Carry the magnetic flux in the rotor of a small two-pole, 50 Hz induction motor that gives about 0.42 Nm. The core is pressed onto a 20.04 mm shaft seat, 55 mm long, and turns inside a stator of 42 mm bore, equal length and 18 slots. An aluminium cage will be die-cast through it, with end rings between 28 and 40.8 mm in diameter against both faces. The motor starts often under load, so the torque must not dip at particular rotor positions. Production is 6,000 a year.

Changing flux would drive eddy currents through solid steel, so the core is a stack of 0.5 mm sheets of M400-50A, stamped and interlocked: 110 sheets for 55 mm. The bore is then honed to 20 mm for the press fit. The outside is ground to 41.4 mm, which leaves an air gap of 0.3 mm.

Fourteen round holes of 4.4 mm, on a radius of 17.5 mm, take the cage's bars and lie within the end rings. They are closed towards the air gap by a 1 mm bridge, so the molten aluminium can't escape there. The bridge is also twice the sheet's thickness, so it can be punched cleanly.

With 14 bars against 18 slots, the teeth never all line up. The holes also twist by 20° along the core, exactly one stator slot, which evens out the torque at standstill.

CAD program (CadQuery, mm):

```python
"""Rotor core."""

import cadquery as cq

CORE_L = 55
ROTOR_D = 41.4
ROTOR_BORE = 20
BARS = 14
BAR_D = 4.4
BAR_R = 17.5
SKEW = 20


def ring(bore, d, height):
    return cq.Workplane("XY").circle(d / 2).circle(bore / 2).extrude(height)


def rotor_bars():
    return (
        cq.Workplane("XY")
        .polarArray(BAR_R, 0, 360, BARS)
        .circle(BAR_D / 2)
        .twistExtrude(CORE_L, SKEW, combine=False)
    )


stock = 0

core = ring(ROTOR_BORE - stock, ROTOR_D + stock, CORE_L).cut(rotor_bars())

result = core
```
